An underwater pool cleaner with floats higher up needs a weight near the floor to stand upright. Datum: the foot's axis at the floor, x to the rear.

- At least 150 g, as low and as central as the room allows.
- It seats against two ribs at x = ±39, each 52 mm long, whose undersides are 29.2 mm up.
- Two plastic tabs at x = ±45, 3 mm thick and 12 wide, pass its edge and are melted over beneath it, with heads 7 x 16 mm.
- Around it is a bore of 98.7 mm. Nothing may hang below 20 mm.
- A slanting tube, 45 mm wide, passes through the middle and reaches back to x = 26. Water and stones enter it from the front, so keep x = -33 to 26 open there.
- Chlorinated water for the product's life, without coating.
- Yearly need: 20,000.

The room is flat and wide, so the weight is a flat ring, and at this volume a stamping is the cheap way to make one. Stainless steel 316 stands chlorinated water bare and is dense enough: about 4,500 mm² at 5 mm gives some 180 g.

The ring is 97 mm across, which leaves about 0.9 mm to the bore around it. Its hole is 48 mm wide and runs from x = -35.5 to 31, so it clears the tube by 1.5 mm at each side and leaves the front open for stones.

Two notches take the tabs with 0.15 mm of play at their root, and the melted heads lap about 2.3 mm under the ring. The narrowest land, between hole and front notch, is 7.8 mm, more than the thickness, so it can be punched. Tumbling takes off the burrs.

The model, in build123d:

```python
"""Ballast. A flat ring; its hole leaves the throat free. z = 0 is its underside, 24.2 mm above the floor."""

from build123d import *

BALLAST_R = 48.5
BALLAST_T = 5
BALLAST_HOLE = [(-35.5, 11, 8), (-19, 24, 14), (14, 24, 14), (31, 11, 8)]
STAKE_X = 45
STAKE_T = 3
STAKE_W = 12
STAKE_PLAY = 0.15


def outline(points, plane=Plane.XZ):
    """A sketch through the points; a third number rounds that corner."""
    with BuildSketch() as sketch:
        corners = [p[:2] for p in points]
        turn = sum(a[0] * b[1] - a[1] * b[0] for a, b in zip(corners, corners[1:] + corners[:1]))
        Polygon(*(corners if turn > 0 else corners[::-1]), align=None)
        for p in points:
            if len(p) > 2:
                fillet(sketch.vertices().sort_by_distance((*p[:2], 0))[0], p[2])
    return plane * sketch.sketch


def both_sides(half):
    return half + [(x, -y, *r) for x, y, *r in reversed(half)]


def stake_notch(side):
    """Corners of the ballast's notch for the front (-1) or the rear (1) stake."""
    root, half = STAKE_X - STAKE_T / 2 - STAKE_PLAY, STAKE_W / 2 + 1.8
    return both_sides([(side * root, half, 2.5), (side * (BALLAST_R + 3), half, 2.5)])


with BuildPart() as ballast:
    with BuildSketch():
        Circle(BALLAST_R)
        for corners in (both_sides(BALLAST_HOLE), stake_notch(-1), stake_notch(1)):
            add(outline(corners, Plane.XY), mode=Mode.SUBTRACT)
    extrude(amount=BALLAST_T)

result = ballast.part
```
